- The straight member between shoulder and elbow of a 5 kg robot arm.
- A flange is bonded into each end. Its spigot is 82.6 mm across and 25 long, and the adhesive needs a 0.15 mm gap all round.
- The flanges' shoulders stand 265 mm apart and bear on the member's ends.
- One 4 mm pin, 8 long, crosses each joint 12.5 mm from the shoulder. Both pins lie on the same side, and they set the two flanges' angle to each other.
- Screw heads round each flange leave a 95 mm circle free.
- Two cables run inside, and two lines are strapped outside.
- Bending: up to 200 N m.
- Visible part, indoors. One per arm, 50 a year.

The spigots and their adhesive gap ask for a bore of 82.9 mm. Drawn 6061-T6 tube of 88.9 x 3 has that as its nominal bore, and stays inside the 95 mm left by the screw heads, so the tube itself needs no turning. But its diameter can be 0.15 mm off and its wall 0.1 mm, which puts the bore up to 0.35 mm out, and the gap gives only 0.3 mm across. So the bore of each lot is measured before the flanges are finished, and their spigots are turned 0.3 mm smaller than it.

The section modulus is 16,800 mm³, so 200 N m gives 12 MPa. Even three times that at the edge of a pin hole is below 40 MPa. Over the length the tube bends by about 0.001 rad at that load.

It is sawn to 265 mm. The two 4 mm holes, 12.5 mm from the ends, are reamed in one jig, because any angle between them would twist the elbow against the shoulder. Clear anodising protects the surface and keeps the bare metal look.

The model, in OpenSCAD:

```openscad
// Upper tube.

$fn = 192;
eps = 0.01;

UPPER_ARM = 408;
LINK_FACE = 64.5;
LINK_FLANGE = 7;
UPPER_TUBE = [88.9, 3];  // outer diameter, wall
TUBE_LAP = 25;
CROSS_PIN = [4, 8];  // diameter, depth
UPPER_PIN_TURN = 0;

UPPER_TUBE_LONG = UPPER_ARM - 2 * (LINK_FACE + LINK_FLANGE);

module drill(d, depth) {
    translate([0, 0, -depth])
        cylinder(d = d, h = depth + eps);
}

// Where a pin goes through a link's tube into the bonded end: it clocks the end, and backs up the bond.
module cross_pin(tube, turned, z) {
    rotate([0, 0, turned])
        translate([tube[0] / 2, 0, z])
            rotate([0, 90, 0])
                drill(CROSS_PIN[0], CROSS_PIN[1]);
}

module tube_pins(tube, turned, long) {
    for (z = [TUBE_LAP / 2, long - TUBE_LAP / 2])
        cross_pin(tube, turned, z);
}

module link_tube(tube, turned, long) {
    difference() {
        cylinder(d = tube[0], h = long);
        translate([0, 0, -eps])
            cylinder(r = tube[0] / 2 - tube[1], h = long + 2 * eps);
        tube_pins(tube, turned, long);
    }
}

link_tube(UPPER_TUBE, UPPER_PIN_TURN, UPPER_TUBE_LONG);
```
